A small relief valve on a vacuum load lock opens at about 70 mbar, when gas lifts a poppet against only 0.15 N of spring, in whatever attitude the valve is mounted. Taking the seat's edge as zero, the poppet carries a rubber disc, 7.5 mm across and 1 mm thick, into which the seat bites 0.1 mm; the spring, 6 mm outside and 5.5 mm inside, stands on the poppet at 2.5 mm and against the cap's roof at 9.5 mm, and a 3 mm guide hole goes on through the roof to 13.5 mm. The chamber round it is 9 mm across and must pass what a 5 mm throat delivers, the lift must end at 1.5 mm, vacuum adds 2.2 N on the seat, and 100 poppets are made a year.

With 0.15 N to work against, weight and friction matter most. In PEEK the poppet weighs 0.25 g, under 2% of the spring's force; in steel it would be 1.5 g and 10%, and the opening pressure would change with the valve's attitude. PEEK also slides dry in a metal guide.

It is turned with guide, stop and head in one chucking, then faced flat for the rubber. The head is 7.5 mm across, like the disc, and 1.6 mm thick. The ring left round it in the 9 mm chamber is π/4 × (9² − 7.5²) = 19 mm², about as much as the throat.

A 4.5 mm stem stands inside the spring with 0.5 mm of play all round. It ends 8 mm above the seat, so its shoulder meets the roof after 1.5 mm. Above it a 2.92 mm pin runs in the guide hole with 0.08 mm of play, and 3.5 mm of it is guided when the valve is shut.

The model, in build123d:

```python
"""Relief poppet. Heights count from the face seal at the valve's other end; the seat's edge, the brief's zero, lies at z = 60.5."""

from build123d import *

LEAD_IN = 0.5
SLIP = 0.04  # comes off a shaft that slips into a reamed or bored hole
RELIEF_HEX = (52, 70)
RELIEF_TOP = 74
RELIEF_SEAT_Z = 60.5
RELIEF_DISC, RELIEF_SEAL_T, RELIEF_BITE, RELIEF_HEAD_Z, RELIEF_STEM, RELIEF_GUIDE, RELIEF_LIFT = 7.5, 1, 0.1, 63, 4.5, 3, 1.5


def turned(*profile):
    """A closed profile of (diameter, z), turned about z."""
    with BuildSketch(Plane.XZ, mode=Mode.PRIVATE) as section:
        Polygon(*[(d / 2, z) for d, z in profile], align=None)
    revolve(section.sketch, Axis.Z)


RELIEF_SEAL_Z = RELIEF_SEAT_Z - RELIEF_BITE

face, stop, top, guide = RELIEF_SEAL_Z + RELIEF_SEAL_T, RELIEF_HEX[1] - RELIEF_LIFT, RELIEF_TOP - LEAD_IN, RELIEF_GUIDE - 2 * SLIP
with BuildPart() as poppet:
    turned((0, face), (RELIEF_DISC, face), (RELIEF_DISC, RELIEF_HEAD_Z), (RELIEF_STEM, RELIEF_HEAD_Z), (RELIEF_STEM, stop), (guide, stop), (guide, top), (0, top))

result = poppet.part
```
